300 a year, three to a robot. A cast iron crank is bolted to a reducer's output, and friction normally carries the torque. If the bolts ever slip at the peak of 7,800 N m, these three pieces must take it all.

They sit on a radius of 84 mm. Each joins a 20 mm hole in the crank, 20 mm deep, to a 20 mm hole in the reducer, 18 mm deep, with the two faces touching. Behind the reducer's holes are its gears, so nothing may be forced in there or press on the floor. A pilot beside them centres the crank, and the holes can lie up to 0.12 mm off their partners. They must stay in the crank when the joint is opened. The joint runs in oil and grease.

One end has to hold and the other must not touch until something slips, so the dowel is stepped. The crank's end is 20.04 mm across for 19 mm, a press fit in the iron. The rest is ground to 19.75 mm. That leaves 0.125 mm all round in the reducer's hole, just more than the 0.12 mm by which the holes can miss each other, so the pilot alone centres the crank.

The dowel is 36 mm long. Pressed to the floor of its hole it stands out 16 mm, 2 mm short of the reducer's floor.

If the bolts slip and all three bear alike, each carries 7,800 / (3 × 0.084) = 31 kN, or about 100 MPa in shear over 19.75 mm. Quenched and tempered 42CrMo4 bears that easily. But holes that miss each other don't share alike: one dowel can touch first and carry all of 7,800 / 0.084 = 93 kN, about 300 MPa. That is still under the 430 MPa or so at which this steel yields in shear. The iron round it is then pressed with about 245 MPa on average, close to its yield of 250, so the hole's edge may give a little before the others bear. It is turned from bar and ground on both diameters, since the fits are hundredths. Chamfers of 0.8 mm lead both ends in.

The model, in build123d:

```python
"""Crank dowel."""

from collections import namedtuple
from math import cos, radians, sin
from build123d import *

Holes = namedtuple("Holes", "points way d depth tapped sunk pitch", defaults=(None, None, None))
PZ = (0, 0, 1)


def polar(r, angle, x=0, y=0):
    return x + r * cos(radians(angle)), y + r * sin(radians(angle))


def circle(r, count, start=0, x=0, y=0):
    return [polar(r, start + 360 * k / count, x, y) for k in range(count)]


def level(points, z):
    return [(x, y, z) for x, y in points]


LEAD = 0.8
PRESS = 0.04
OUTPUT_PINS = circle(84, 3)
OUTPUT_PIN = (20, 36)
OUTPUT_FACE = 90
DOWEL_PLAY = 0.25
CRANK_PINS = Holes(level(OUTPUT_PINS, OUTPUT_FACE), PZ, OUTPUT_PIN[0], 20, "bored")
RELIEF = 2.4  # thread relief, on the diameter
CRANK_DOWEL = (0, [(OUTPUT_PIN[0] + PRESS, CRANK_PINS.depth - 1), (OUTPUT_PIN[0] - DOWEL_PLAY, OUTPUT_PIN[1])])


def turned(*points):
    """A half section (r, z), or (r, z, corner radius), revolved about z."""
    with BuildPart() as body:
        with BuildSketch(Plane.XZ) as section:
            with BuildLine():
                Polyline(*[p[:2] for p in points], close=True)
            make_face()
            for r, z, radius in (p for p in points if len(p) == 3):
                fillet(section.vertices().sort_by_distance((r, z, 0))[0], radius)
        revolve(axis=Axis.Z)
    return body.part


def shaft_profile(start, steps):
    """The half section of a stepped shaft, with a lead-in on each outside corner higher than LEAD, thread reliefs apart."""
    points, radii = [(0, start)], [0] + [d / 2 for d, _ in steps] + [0]
    for before, r, after, (_, end) in zip(radii, radii[1:], radii[2:], steps):
        points += [(r - LEAD, start), (r, start + LEAD)] if r - before > LEAD and abs(r - before - RELIEF / 2) > 0.05 else [(r, start)]
        points += [(r, end - LEAD), (r - LEAD, end)] if r - after > LEAD and abs(r - after - RELIEF / 2) > 0.05 else [(r, end)]
        start = end
    return points + [(0, start)]


with BuildPart() as dowel:
    add(turned(*shaft_profile(*CRANK_DOWEL)))

result = dowel.part
```
